- Gives a hard nylon fingertip its grip, on a prosthetic index finger.
- Datum: the end hinge's axis. The fingertip ends 21 mm out, and its palm side is a round of 10.5 mm radius. The centre of that round is 11.4 mm out and 3.3 mm behind the axis.
- The fingertip is 14.3 mm wide at 4.6 mm out, and 9.0 mm wide at 18.1 mm out. A shallow bed may be sunk into it.
- A pocket for the cord's end bead opens through the round, 14.3 mm out on the centreline: 4.6 mm long and 3.7 mm wide. It must stay reachable with the part in place.
- Presses on objects with up to 37 N.
- Meets sweat, soap and water; wears out and gets replaced at a clinic bench.
- 100 a year, plus spares.

A wearing part for a bench repair should peel off and stick on, so I cut it from 1 mm self-adhesive NBR sheet. The rubber grips, and stands up to soap and skin grease. A mould would cost more than it saves at this volume.

The sheet is cut as a tapered strip, about 12.7 mm wide at the hinge end and 7.4 mm at the tip, which keeps it 0.8 mm inside the fingertip's outline. It is then shaped to an inner radius of 10 mm, over an arc of 80°.

That radius sinks it 0.5 mm into its bed, so the bed's wall guards the edge against peeling while 0.5 mm stands proud to grip. Corners of 1.2 mm radius are harder to lift than sharp ones.

A 4.6 × 3.7 mm hole leaves the bead's pocket open, so the cord can be knotted anew without disturbing the pad. About 130 mm² of rubber remains; 37 N on it is 0.3 MPa.

CAD program (build123d, mm):

```python
"""Index pad."""

import math
from dataclasses import dataclass
from build123d import *

FLANK_ROOT = (1.5, 1.45)  # (along, height) of the point from which each flank of a notch rises
LAND, KNUCKLE_LAND = 1, 0.5  # width of a back groove's bottom
MOUTH = 3.7  # from a hinge up the flank to its mouths
KNUCKLE_MOUTH, THUMB_MOUTH = 4.8, 5.7  # at the bases of index, middle finger and thumb they stand higher, for leverage
PAD_HOLE_W, PAD_HOLE_L = 3.7, 4.6
TIP_SLOPE = 66
TIP_END_H = 1
PAD_T, PAD_SINK = 1, 0.5
PAD_INSET, PAD_CORNER_R, PAD_END_H = 0.8, 1.2, 4.8
KNUCKLE_CENTRE, KNUCKLE_R, KNUCKLE_FROM, KNUCKLE_TO = (15.5, 62.5), 65, -36, 7.5
KNUCKLE_GROOVE = (4.5, 6.5)
KNUCKLE_NOTCH, KNUCKLE_SLOPES = 9.2, (55, 35)
SMALL_EDGE = 0.3
KNUCKLE_EXIT = 11.5


@dataclass(frozen=True)
class Web:
    name: str
    width: float
    t: float


@dataclass(frozen=True)
class Hinge:
    """The pairs are (toward the wrist, toward the tip). The two slopes leave the notch open by at least the hinge's travel."""
    at: float  # along the digit
    travel: float
    groove: tuple  # widths on the back
    notch: tuple  # widths on the palm side
    slopes: tuple  # of the notch's flanks, at their root
    web: Web
    nose: float  # its width, between the two webs
    mouth: float = MOUTH
    offset: float = 0  # of the nose, along the hinge
    skew: float = 0
    aside: float = 0  # of the link's mouth from the nose, so that a slanting channel passes midway between the keyways
    land: float = LAND
    curved: bool = False  # lies on the knuckle arc


@dataclass(frozen=True)
class Digit:
    root: tuple  # (x, z) at which the digit's axis crosses the base hinge
    lean: float
    length: float
    hinges: tuple
    heights: tuple  # of the three ridges
    outline: tuple  # rows of (along, left, right)
    nail: float  # its length
    pad_hole: float  # from the tip
    flat: bool = False  # the first two ridges have a flat top
    stop_at: float = KNUCKLE_EXIT  # from the base hinge to the seat of its stop bead


def knuckle(angle, run=0):
    """(x, z) on the knuckle line: so far round the arc, then straight on."""
    s, c = math.sin(math.radians(angle)), math.cos(math.radians(angle))
    return KNUCKLE_CENTRE[0] + KNUCKLE_R * s + run * c, KNUCKLE_CENTRE[1] + KNUCKLE_R * c - run * s


def knuckle_hinge(notch, nose, mouth=MOUTH, **more):
    return Hinge(0, 90, KNUCKLE_GROOVE, (KNUCKLE_NOTCH, notch), KNUCKLE_SLOPES, KNUCKLE_WEB, nose, mouth, land=KNUCKLE_LAND, **more)


KNUCKLE_WEB = Web("Knuckle web", 5.7, 2)
THUMB_BASE_WEB = Web("Thumb base web", 16, 2)
THUMB_WEB = Web("Thumb web", 7, 2.6)
WIDE_WEB = Web("Wide finger web", 5.2, 1.9)
NARROW_WEB = Web("Narrow finger web", 4.3, 2.1)
DIGITS = {
    "index": Digit(
        root=knuckle(KNUCKLE_TO, 8.5), lean=8.5, length=70, heights=(8.9, 9.6, 8.8), nail=12.5, pad_hole=6.7,
        hinges=(knuckle_hinge(12.8, 5.8, KNUCKLE_MOUTH, skew=-1),
                Hinge(26, 90, (8, 4.5), (13.2, 12.5), (45, 45), WIDE_WEB, 5.8),
                Hinge(49, 74, (5, 5), (10.5, 10.5), (55, 51), NARROW_WEB, 4.8)),
        outline=((-3, -12.8, 10.5), (1, -10.6, 9.8), (5, -9.2, 9), (11, -8.6, 8.3), (21, -8.6, 8.7), (31, -8.3, 8.6), (41, -7.8, 8), (51, -7.3, 7.4), (60, -6.4, 6.8), (66, -5.2, 5.6), (69, -2.9, 3.1))),
    "middle": Digit(
        root=knuckle(-5.7), lean=0, length=80, heights=(9.1, 10.2, 9.6), nail=16.5, pad_hole=6.7,
        hinges=(knuckle_hinge(13, 6.2, KNUCKLE_MOUTH, skew=-5.7, offset=0.6, curved=True),
                Hinge(26.5, 90, (7, 6), (13.5, 13.5), (45, 45), WIDE_WEB, 6.2),
                Hinge(54.5, 74, (5.5, 5), (14.5, 13), (56, 50), NARROW_WEB, 6.6)),
        outline=((-5, -12.3, 13.5), (1, -10.6, 11), (6, -9.4, 9.4), (14, -8.7, 8.4), (25, -9, 8.6), (36, -9.2, 9.1), (48, -8.7, 8.4), (60, -8.1, 8), (70, -7, 7), (76, -5.8, 5.8), (79, -3.3, 3.3))),
    "ring": Digit(
        root=knuckle(-26), lean=-6, length=74, heights=(8.7, 10, 9.2), nail=13.5, pad_hole=7,
        hinges=(knuckle_hinge(12.3, 6.2, skew=-20, offset=1.7, aside=-0.8, curved=True),
                Hinge(25, 90, (7, 6), (12.3, 13), (45, 45), WIDE_WEB, 6.2),
                Hinge(51.5, 74, (6, 5.5), (13.5, 11), (53, 53), NARROW_WEB, 5.6)),
        outline=((-8, -11.8, 17), (-2, -10.5, 13), (3, -9.6, 10.2), (7, -9, 8.5), (14, -8.5, 8.2), (25, -8.9, 9.1), (36, -8.8, 8.6), (48, -8.1, 7.8), (60, -7.2, 7.2), (67, -6.3, 6.5), (71, -5, 5.2), (73, -3.2, 3.4))),
    "little": Digit(
        root=knuckle(KNUCKLE_FROM, -12), lean=-9.5, length=63, heights=(8, 9.1, 8), nail=12, pad_hole=6, stop_at=10.5,
        hinges=(knuckle_hinge(11.3, 6.2, skew=-26.5, offset=1.9, aside=-1.2),
                Hinge(21.5, 90, (9, 5), (10.5, 11.8), (45, 45), WIDE_WEB, 4.6, offset=-0.4),
                Hinge(44.5, 74, (6, 5.5), (11.2, 9), (52, 54), NARROW_WEB, 4.5, offset=0.4)),
        outline=((-9, -12.4, 17), (-2, -10.8, 13), (4, -9.3, 9.7), (9, -8.5, 7.7), (15, -8.1, 7.3), (23, -8.1, 8), (33, -7.8, 7.9), (43, -7.1, 7.4), (52, -6.1, 7.1), (58, -5.2, 5.9), (61.5, -3.4, 3.8))),
    "thumb": Digit(
        root=(42, 65), lean=67, length=89, heights=(9, 8.7, 9.6), nail=17.5, pad_hole=8.7, flat=True,
        hinges=(Hinge(0, 90, (4, 4.5), (12, 11.3), (48, 42), THUMB_BASE_WEB, 12, THUMB_MOUTH, offset=1.5, skew=27.5),
                Hinge(31, 53, (8.5, 8.5), (7, 9.3), (62, 56), THUMB_WEB, 7),
                Hinge(59, 80, (5.5, 4.5), (11.5, 16), (54, 46), THUMB_WEB, 4.8, offset=-0.4)),
        outline=((40, -10.7, 10.3), (50, -10.2, 9.9), (60, -9.9, 9.5), (70, -9.8, 8.6), (78, -9.1, 7.3), (84, -7.2, 5.8), (87.5, -4.2, 3.4))),
}
FAR = 80


def flank_circle(hinge, height, way):
    """(centre, radius) of a bulging flank: it leaves its root at the hinge's slope and reaches the height at the notch's width."""
    chord = Vector(hinge.notch[way > 0], height) - Vector(FLANK_ROOT)
    turn = math.radians(hinge.slopes[way > 0])
    radius = chord.length / (2 * math.sin(turn - math.atan2(chord.Y, chord.X)))
    return Vector(FLANK_ROOT) + Vector(math.sin(turn), -math.cos(turn)) * radius, radius


def tip_length(digit):
    return digit.length - digit.hinges[2].at


def tip_circle(digit):
    """(centre, radius, start) of a fingertip's round: it starts tangent to the notch's flank and falls to the tip."""
    flank_centre, flank_r = flank_circle(digit.hinges[2], digit.heights[2], 1)
    end, inward = Vector(tip_length(digit), TIP_END_H), Vector(0, -1).rotate(Axis.Z, -TIP_SLOPE)
    radius = (flank_r**2 - (end - flank_centre).length ** 2) / (2 * (flank_r + inward.dot(end - flank_centre)))
    centre = end + inward * radius
    return centre, radius, centre + (centre - flank_centre).normalized() * radius


def outline_at(digit, along):
    """(left, right) of a digit's outline."""
    a, b = next(rows for rows in zip(digit.outline, digit.outline[1:]) if rows[1][0] >= along)
    return [a[i] + (b[i] - a[i]) * (along - a[0]) / (b[0] - a[0]) for i in (1, 2)]


def pad_plan(digit):
    """A fingertip's pad about the centre of its round: (angle, left, right) of both its ends, and the angle of its hole."""
    centre, radius, start = tip_circle(digit)
    ends = []
    for along in (start.X + SMALL_EDGE, centre.X + math.sqrt(radius**2 - (PAD_END_H - centre.Y) ** 2)):
        left, right = outline_at(digit, digit.hinges[2].at + along)
        ends.append((math.degrees(math.asin((along - centre.X) / radius)), left + PAD_INSET, right - PAD_INSET))
    return ends, math.degrees(math.asin((tip_length(digit) - digit.pad_hole - centre.X) / radius))


def pad_blank(digit):
    """A tapered strip that lies round the fingertip, with its origin on the axis of the round."""
    radius, ((first, *wide), (last, *narrow)) = tip_circle(digit)[1] - PAD_SINK, pad_plan(digit)[0]
    with BuildPart(mode=Mode.PRIVATE) as strip:
        with BuildSketch(Plane(Rot(X=first))):
            with Locations((0, radius)):
                Rectangle(FAR / 2, PAD_T, align=(Align.CENTER, Align.MIN))
        revolve(axis=Axis.X, revolution_arc=last - first)
        with BuildSketch(Plane(Rot(X=(first + last) / 2 + 90))):
            half = (radius + PAD_T / 2) * math.sin(math.radians(last - first) / 2)
            sides = [[(x + (to - x) * t, half * (2 * t - 1)) for t in (-0.2, 1.2)] for x, to in zip(wide, narrow)]
            Polygon(*sides[1], *sides[0][::-1], align=None)
        extrude(amount=FAR, both=True, mode=Mode.INTERSECT)
        fillet(strip.edges().sort_by(SortBy.LENGTH)[:4], PAD_CORNER_R)
    return strip.part


digit = DIGITS["index"]

with BuildPart() as pad:
    add(pad_blank(digit))
    with BuildSketch(Plane(Location((digit.hinges[2].offset, 0, 0), (pad_plan(digit)[1] - 90, 0, 0)))):
        SlotOverall(PAD_HOLE_L, PAD_HOLE_W, rotation=90)
    extrude(amount=FAR, mode=Mode.SUBTRACT)

result = pad.part
```
